- Runs on a stainless M5 x 0.5 lead screw and moves a positioning slide in steps of under 100 nm, so it must not stick or wear loose.
- Seat: a bore 8.00 across and 8 deep in an aluminium block, concentric with the screw. A flat face with a 6 mm hole closes the open end once the block is screwed down.
- Load: 4 to 27 N along the axis, always the same way in use; up to 370 N, either way, if the motor stalls on a stop.
- Speed: up to 200 rpm, now and then, with a little grease once a year.
- It must not turn in its seat.
- Surroundings: laboratory air, 15 to 35 °C.
- 60 a year.

Slow sliding on stainless steel with little grease calls for phosphor bronze, which doesn't gall on it.

The nut fills the seat's 8 mm length, which gives 16 turns of thread. Each turn bears on about π x 4.68 x 0.27 = 4 mm², so the pressure is 27 / 64 = 0.4 MPa in use and about 6 MPa in a stall.

The outside is 7.96, which leaves 0.04 on the diameter for adhesive. The bond keeps the nut from turning; the seat's floor and the closing face take the axial load.

It is turned, with seat diameter and thread cut in one chucking, so that the thread runs true to the seat. The outer edges are chamfered 0.4, which guides the nut into its bore.

The part in OpenSCAD (millimetres):

```openscad
// Nut.

$fn = 96;

LEAD_D = 5;  // ISO fine thread M5 x 0.5, 6H/6g: 78 nm a step at 6400 steps a turn; locks itself
EDGE = 0.4;
NUT_D = 8;
NUT_L = 8;
NUT_PLAY = 0.04;  // on the diameter, for adhesive

module nut() {
    r = (NUT_D - NUT_PLAY) / 2;
    bore = LEAD_D / 2;

    rotate_extrude()
        polygon([
            [bore, 0],
            [r - EDGE, 0],
            [r, EDGE],
            [r, NUT_L - EDGE],
            [r - EDGE, NUT_L],
            [bore, NUT_L]
        ]);
}

nut();
```
